Closing one end of a linear carriage, this part turns four circuits of 4 mm balls from loaded rows, 10 mm out, into return bores 18.2 out, at heights 13.9 and 20.1 (from centre plane and mounting face), round inner turns 12.8 high, balls at 4.1 radius. The steel body has 2.5 mm locating holes 16 out, 7.6 high; 4 mm shoulder screws pass 11.4 out, 5.6 high; a web's 1 x 1.8 x 2.6 mm tenons end 7.9 out, 17 high; the rail is 20 wide with side grooves 6.2 out, and lip tails beside it reach 11.9. Outside lie a 1.59 mm seal and a 0.61 mm plate, its face 12 from the body, its side tabs 21.7 out with 3.9 mm windows 16.6 high; M3 grease ports, 3.35 high, at the face's centre and 7 along each side, must feed every circuit (100,000 a year, 10 to 40 °C).

Balls slide through the turns and the latches must spring, so the cap is acetal. It is injection moulded, drawn lengthwise from its inner face, with two side slides.

- **Turns:** 4.4 mm ways, with scoops that reach into the rail's groove at 0.3 mm clearance.
- **Location:** one round dowel of 2.45 mm. The other is a diamond, 1.8 mm wide, which bears only above and below, so shrinkage and heat may change the 32 mm between them.
- **Web:** sockets 3.3 mm deep.
- **Grease:** a 1.2 mm groove in the inner face joins all three ports to all four turns. The side ports are plain tapered bores that close on the screw's thread.
- **Latch:** an L-shaped slot frees an arm under each windowed tab, whose 0.35 mm ramped barb catches in the window.
- **Coring:** pockets behind the seal, up to 7.4 mm deep, even out the walls.

CAD program (FreeCAD, mm):

```python
"""End cap. Outer turns and scoops of the four circuits, grease ports, a round and a diamond dowel."""

import FreeCAD as App
import Part
from FreeCAD import Vector
from math import cos, radians, sin, tan

RAIL_W, RAIL_H, GUIDE_H = 20, 20.75, 30
RAIL_TOP = GUIDE_H - RAIL_H
RAIL_CHAMFER, WAIST_Y, GROOVE_FLOOR, GROOVE_MOUTH = 0.5, 6.2, 3.4, 3.55  # the rail's side grooves
RAIL_GAP = 0.3
PLAY, LOOSE, DRAFT = 0.1, 0.2, 0.5  # clearance a side: of a moulding, and where two pieces' tolerances add up
BALL_D, WAY_D, TRACK_R, CONTACT = 4, 4.4, 2.08, 45
MID_Z, ROW, TURN_R = 17, 3.1, 4.1  # the two rows of a leg lie ROW above and below MID_Z
LOAD_Y = RAIL_W / 2
TURN_Y = LOAD_Y + TURN_R
RETURN_Y = LOAD_Y + 2 * TURN_R
TRACK_SHIFT = (TRACK_R - BALL_D / 2) * cos(radians(CONTACT))
RECESS = 7.3
RETURN_SINK = 4.8  # lead-in of the return bores and of the turns that face them
M3 = 3
SCREW_Y = 11.4
SCREW_Z = 5.6
DOWEL_Y = 16
DOWEL_Z = 7.6
DOWEL_HOLE = 2.5
RETURN_BORES = [(y, MID_Z + z) for y in (-RETURN_Y, RETURN_Y) for z in (-ROW, ROW)]
SCREWS = [(-SCREW_Y, SCREW_Z), (SCREW_Y, SCREW_Z)]
DOWELS = [(-DOWEL_Y, DOWEL_Z), (DOWEL_Y, DOWEL_Z)]
FRAME_HALF = 6.4
FRAME_RIM = 6.2
TAIL_Y = 11.9
TAIL_SLOT_Z = 4.9
WEB_Y = WAIST_Y + RAIL_GAP
TENON_Y = 7.9
TENON_W = 1
TENON_H = 1.8
TENON_L = 2.6
GATE_ROOM = 0.7  # each socket is so much deeper than its tenon, to take the web's gate vestige
SHEET, PLATE_X, TAB_Y = 0.61, 12, 21.7
PLATE_BACK, BEND_R = PLATE_X - SHEET, SHEET
BEND_Y = TAB_Y - SHEET - BEND_R
PORT_X, PORT_Z, PORT_TAB_W = 7, 3.35, 4.5  # M3 ports for a DIN 3405 nipple
LATCH_Z0, LATCH_Z1, LATCH_X0, LATCH_X1, LATCH_R0, LATCH_R1 = 9.5, 20.1, 6.2, 8.9, 1, 1.8
WINDOW_X = 9.7
WINDOW_Z = 16.6
WINDOW_H = 3.9
PLATE_Y = 19.4
CORNER_R = 0.4
FIXINGS = [(-16.25, 7.3), (16.25, 7.3)]  # M3 threads for wipers and bellows
SEAL_X = 9.8
COLLAR_D = M3 + SHEET
CAP_L, CAP_Y, CAP_BOTTOM, CAP_TOP, CAP_CHAMFER, RIM_END_Y, NOTCH_X = 12.2, 21.7, 0.3, 25.3, 1.3, 12.4, 10.4
TAB_SEAT_Y = TAB_Y - SHEET - PLAY
RIM_Y, RIM_Z = 19.9, 23.7  # recess for seal and plate
DOWEL_D, DOWEL_L, DOWEL_LEAD = DOWEL_HOLE - PLAY / 2, 2.5, 0.3  # a round dowel registers the turns on the body
DIAMOND_D, DIAMOND_W, DIAMOND_ANGLE = DOWEL_HOLE - PLAY, 1.8, 30  # a diamond dowel keeps the cap from turning about it
BARB_H, BARB_LAND, ARM_ROOT, ARM_SLOT = 0.35, 0.3, 13, 1  # latch barbs, on arms that lie under the tabs
CAP_WALL, CORE_X, CORE_R = 1.4, 2.4, 0.6  # coring
CORE_AT, CORE_SIZE = (4.9, 4.6), (4, 5.4)  # core pockets in the bridge
PORT_DEPTH, FIXING_HOLE = 5.2, 3.4  # only the plate is threaded; the cap's holes behind it are plain
FEED_Y, FEED_Z, FEED_D, GREASE_Y, GREASE_Z, GREASE_W = 15.9, 2.7, 2, 18, 2, 1.2  # grease passages
SHOULDER_D = 4
SCREW_HOLE = SHOULDER_D + 2 * PLAY


def mirrored(half):
    """A whole outline from its +y half."""
    return [*half, *[(-y, *rest) for y, *rest in reversed(half)]]


def rounded(corners):
    """A polygon from (u, v) or (u, v, corner radius)."""
    points = [Vector(*corner[:2]) for corner in corners]
    spans = []
    for i, corner in enumerate(corners):
        point = points[i]
        if len(corner) == 2:
            spans.append((point, None, point))
            continue
        radius = corner[2]
        before = (points[i - 1] - point).normalize()
        after = (points[(i + 1) % len(points)] - point).normalize()
        half = before.getAngle(after) / 2
        middle = (before + after).normalize()
        reach = radius / tan(half)
        spans.append((point + before * reach, point + middle * (radius / sin(half) - radius), point + after * reach))
    edges = []
    for i, (start, middle, end) in enumerate(spans):
        edges.append(Part.LineSegment(spans[i - 1][2], start).toShape())
        if middle is not None:
            edges.append(Part.Arc(start, middle, end).toShape())
    return Part.Wire(edges)


def yz(x, y=0, z=0):
    """A sketch plane that looks along +x."""
    return App.Placement(Vector(x, y, z), App.Rotation(Vector(1, 1, 1), 120))


def xz(y):
    """A sketch plane that looks along -y."""
    return App.Placement(Vector(0, y, 0), App.Rotation(Vector(1, 0, 0), 90))


def prism(wire, plane, length):
    """A flat outline, set on a plane and extruded along its normal."""
    face = Part.Face(wire).transformed(plane.toMatrix())
    return face.extrude(plane.Rotation.multVec(Vector(0, 0, length)))


def frustum(base, top):
    """A solid between two polygons with parallel sides."""
    sides = [(base[i - 1], base[i], top[i], top[i - 1]) for i in range(len(base))]
    faces = [Part.Face(Part.makePolygon([*corners, corners[0]])) for corners in (base, top, *sides)]
    return Part.Solid(Part.Shell(faces))


def bore(diameter, depth, at, direction):
    """A round hole that narrows by the draft."""
    return Part.makeCone(diameter / 2, diameter / 2 - depth * tan(radians(DRAFT)), depth, at, direction)


def both_sides(half):
    """A piece together with its mirror image across the rail."""
    return half.fuse(half.mirror(Vector(0, 0, 0), Vector(0, 1, 0)))


def rail_section(x, gap):
    """The rail's outline at x, grown by gap."""
    outline = mirrored([(LOAD_Y - RAIL_CHAMFER, RAIL_TOP), (LOAD_Y, RAIL_TOP + RAIL_CHAMFER), (LOAD_Y, MID_Z - GROOVE_MOUTH),
                        (WAIST_Y, MID_Z - GROOVE_FLOOR), (WAIST_Y, MID_Z + GROOVE_FLOOR), (LOAD_Y, MID_Z + GROOVE_MOUTH),
                        (LOAD_Y, GUIDE_H)])
    tracks = [Part.Face(Part.Wire(Part.makeCircle(TRACK_R, Vector(y, MID_Z + z, 0))))
              for y in (-LOAD_Y - TRACK_SHIFT, LOAD_Y + TRACK_SHIFT) for z in (TRACK_SHIFT - ROW, ROW - TRACK_SHIFT)]
    rail = Part.Face(rounded(outline)).cut(tracks).Faces[0].OuterWire
    return rail.makeOffset2D(gap, join=2).Wires[0].transformed(yz(x).toMatrix())


def outer_turn(play):
    """The outer turn's room: half a spool about z, with the ball ways added."""
    profile = Part.makePolygon([
        Vector(0, 0, -FRAME_HALF - play),
        Vector(0, TURN_R + play, -FRAME_RIM - play),
        Vector(0, TURN_R + play, FRAME_RIM + play),
        Vector(0, 0, FRAME_HALF + play),
        Vector(0, 0, -FRAME_HALF - play),
    ])
    spool = Part.Face(profile).revolve(Vector(0, 0, 0), Vector(0, 0, -1), 180)
    ways = []
    for z in (-ROW, ROW):
        way = Part.Face(Part.Wire(Part.makeCircle(WAY_D / 2, Vector(0, TURN_R, z), Vector(1, 0, 0))))
        ways.append(way.revolve(Vector(0, 0, 0), Vector(0, 0, -1), 180))
    return spool.fuse(ways)


def cap_rail_room():
    """The rail's way through the cap, with the slots for the frames' tails."""
    rail = Part.makeLoft([rail_section(0, RAIL_GAP), rail_section(CAP_L, RAIL_GAP + CAP_L * tan(radians(DRAFT)))], True, True)
    # The slots are widest at the seal
    slots = []
    for y in (-LOAD_Y, LOAD_Y):
        for z in (MID_Z - (RECESS + TAIL_SLOT_Z) / 2, MID_Z + (RECESS + TAIL_SLOT_Z) / 2):
            ends = []
            for x in (0, SEAL_X):
                growth = x * tan(radians(DRAFT))
                w = TAIL_Y + PLAY / 2 - LOAD_Y + growth
                h = (RECESS - TAIL_SLOT_Z) / 2 + growth
                ends.append([Vector(x, y - w, z - h), Vector(x, y + w, z - h), Vector(x, y + w, z + h), Vector(x, y - w, z + h)])
            slots.append(frustum(*ends))
    return rail.fuse(slots)


def cap_inner_rooms():
    """What lies open toward the body: the outer turns, the webs' sockets, and the grease way from the three ports into the turns."""
    spool, low = outer_turn(PLAY), GREASE_Z - GREASE_W / 2
    lead_ins = [Part.makeCone(RETURN_SINK / 2, BALL_D / 2, BALL_D / 4, Vector(0, y, z), Vector(1, 0, 0)) for y, z in RETURN_BORES]
    socket_w, socket_h = TENON_W + PLAY, TENON_H + PLAY
    sockets = [Part.makeBox(TENON_L + GATE_ROOM, socket_w, socket_h, Vector(0, y - socket_w / 2, MID_Z - socket_h / 2))
               for y in (-TENON_Y, TENON_Y)]
    grease_way = prism(
        rounded(mirrored([(GREASE_Y + GREASE_W, low), (GREASE_Y + GREASE_W, MID_Z + ROW), (GREASE_Y, MID_Z + ROW),
                          (GREASE_Y, low + GREASE_W)])),
        yz(0), GREASE_W)
    feeds = [bore(FEED_D, PORT_X, Vector(0, y, FEED_Z), Vector(1, 0, 0)) for y in (-FEED_Y, FEED_Y)]
    turns = [spool.translated(Vector(0, y, MID_Z)) for y in (-TURN_Y, TURN_Y)]
    return turns[0].fuse(turns[1]).fuse(lead_ins).fuse(sockets).fuse(grease_way).fuse(feeds)


def cap_side_ports():
    """Plain bores behind the port tabs; their taper closes on the thread of plug or nipple."""
    return both_sides(bore(M3, PORT_DEPTH, Vector(PORT_X, -RIM_Y, PORT_Z), Vector(0, 1, 0)))


def core(mouth):
    """A core pocket that narrows from its mouth at the seal."""
    depth = SEAL_X - CORE_X
    floor = mouth.makeOffset2D(-depth * tan(radians(2 * DRAFT)), join=2).Wires[0]
    return Part.makeLoft([mouth.transformed(yz(SEAL_X).toMatrix()), floor.transformed(yz(CORE_X).toMatrix())], True, True)


def cap_cores():
    """Pockets behind the seal that even out the cap's walls. Those in the legs end on a wall round the turns."""
    nose, inner, outer = WEB_Y + CAP_WALL, TAIL_Y + CAP_WALL, RIM_Y - PLAY
    low, high = MID_Z - FRAME_HALF, RIM_Z - CAP_WALL
    leg = core(rounded([(inner, low, CORE_R), (outer, low, CORE_R), (outer, high, CORE_R), (inner, high, CORE_R), (inner, MID_Z + ROW),
                        (nose, MID_Z + CAP_WALL, CORE_R), (nose, MID_Z - CAP_WALL, CORE_R),
                        (inner, MID_Z - ROW)]))
    turn_wall = Part.makeCylinder(TURN_R + WAY_D / 2 + CAP_WALL, 2 * RECESS, Vector(0, TURN_Y, MID_Z - RECESS))
    (y, z), (w, h) = CORE_AT, CORE_SIZE
    bridge = core(rounded([(y - w / 2, z - h / 2, CORE_R), (y + w / 2, z - h / 2, CORE_R),
                           (y + w / 2, z + h / 2, CORE_R), (y - w / 2, z + h / 2, CORE_R)]))
    return both_sides(leg.cut(turn_wall).fuse(bridge))


def cap_section(x):
    """The cap's drafted outline at x."""
    inset = x * tan(radians(DRAFT))
    shift = inset * tan(radians(22.5))  # along the sides that meet the chamfer
    half = [(CAP_Y - inset, CAP_BOTTOM + inset), (CAP_Y - inset, CAP_TOP - CAP_CHAMFER - shift),
            (CAP_Y - CAP_CHAMFER - shift, CAP_TOP - inset)]
    return [Vector(x, y, z) for y, z in mirrored(half)]


def dowel(at, diameter):
    """A dowel with a chamfered tip."""
    shank, out = DOWEL_L - DOWEL_LEAD, Vector(-1, 0, 0)
    tip = Part.makeCone(diameter / 2, diameter / 2 - DOWEL_LEAD, DOWEL_LEAD, Vector(-shank, *at), out)
    return Part.makeCylinder(diameter / 2, shank, Vector(0, *at), out).fuse(tip)


def port_slot(width, y, depth):
    """Slots from the side ports to the cap's end, from y outward."""
    low, high = Vector(PORT_X, y, PORT_Z - width / 2), Vector(PORT_X, y, PORT_Z + width / 2)
    run = Vector(CAP_L, 0, 0)
    arc = Part.Arc(low, Vector(PORT_X - width / 2, y, PORT_Z), high).toShape()
    wire = Part.Wire([arc, *Part.makePolygon([high, high + run, low + run, low]).Edges])
    return both_sides(Part.Face(wire).extrude(Vector(0, depth, 0)))


rooms = [cap_rail_room(), cap_inner_rooms(), cap_side_ports(), cap_cores()]
cap = frustum(cap_section(0), cap_section(CAP_L))

# The diamond bears only above and below, so that the dowels' distance may vary with shrinkage and heat
point = DIAMOND_W / 2 / tan(radians(DIAMOND_ANGLE))
diamond = prism(
    rounded([(DIAMOND_W / 2, 0), (0, point), (-DIAMOND_W / 2, 0), (0, -point)]),
    yz(0, *DOWELS[1]), -DOWEL_L)
cap = cap.fuse(dowel(DOWELS[0], DOWEL_D)).fuse(dowel(DOWELS[1], DIAMOND_D).common(diamond))

# Recess for seal and plate
recess = rounded(mirrored([(RIM_Y, 0), (RIM_Y, RIM_Z, CORNER_R), (RIM_END_Y, RIM_Z), (RIM_END_Y, GUIDE_H)]))
cap = cap.cut(prism(recess, yz(SEAL_X), CAP_L))
for room in rooms:
    cap = cap.cut(room)

# The rim is notched for the plate's tabs, down to the edge: a foot under the port tab is too thin to mould
cap = cap.cut(both_sides(Part.makeBox(CAP_L, CAP_Y - PLATE_Y, LATCH_Z1 + LOOSE, Vector(NOTCH_X, PLATE_Y, 0))))

# Sunk seats for the tabs
latch_tab = rounded([(LATCH_X0, LATCH_Z0, LATCH_R0), (PLATE_X, LATCH_Z0), (PLATE_X, LATCH_Z1), (LATCH_X1, LATCH_Z1, LATCH_R1)])
latch_seat = latch_tab.makeOffset2D(LOOSE, join=2).Wires[0]
cap = cap.cut(both_sides(prism(latch_seat, xz(-TAB_SEAT_Y), 2 * SHEET)))
cap = cap.cut(port_slot(PORT_TAB_W + 2 * LOOSE, TAB_SEAT_Y, 2 * SHEET))

# A slot that the port tab's collar slides along
cap = cap.cut(port_slot(COLLAR_D + 2 * LOOSE, RIM_Y, CAP_L))

# Under each latch tab an L-shaped slot frees a spring arm, whose ramped barb catches in the tab's window
catch, tip, barb_half = WINDOW_X + PLAY, PLATE_BACK - PLAY, WINDOW_H / 2 - PLAY - LOOSE
arm_end = WINDOW_Z + barb_half
arm_slot = rounded([(catch - ARM_SLOT, ARM_ROOT), (catch, ARM_ROOT), (catch, arm_end), (CAP_L, arm_end), (CAP_L, arm_end + ARM_SLOT),
                    (catch - ARM_SLOT, arm_end + ARM_SLOT)])
cap = cap.cut(both_sides(prism(arm_slot, xz(-PLATE_Y), CAP_L)))
arm = rounded([(catch, RIM_Y), (tip, RIM_Y), (tip, BEND_Y), (PLATE_BACK - BEND_R, TAB_SEAT_Y), (catch, TAB_SEAT_Y)])
cap = cap.fuse(both_sides(prism(arm, App.Placement(Vector(0, 0, LATCH_Z0), App.Rotation()), arm_end - LATCH_Z0)))
barb = rounded([(catch, RIM_Y), (tip, RIM_Y), (tip, TAB_SEAT_Y - BARB_H / 2), (catch + BARB_LAND, TAB_SEAT_Y + BARB_H),
                (catch, TAB_SEAT_Y + BARB_H)])
cap = cap.fuse(both_sides(prism(barb, App.Placement(Vector(0, 0, WINDOW_Z - barb_half), App.Rotation()), 2 * barb_half)))

# Screw holes and the end port go through; the holes behind the fixing threads are blind
inward = Vector(-1, 0, 0)
holes = [bore(SCREW_HOLE + 2 * PLAY, SEAL_X, Vector(SEAL_X, y, z), inward) for y, z in SCREWS]
holes.append(bore(M3, SEAL_X, Vector(SEAL_X, 0, PORT_Z), inward))
holes += [bore(FIXING_HOLE, SEAL_X - CORE_X, Vector(SEAL_X, y, z), inward) for y, z in FIXINGS]
for hole in holes:
    cap = cap.cut(hole)

result = cap.removeSplitter()
Part.show(result)
```
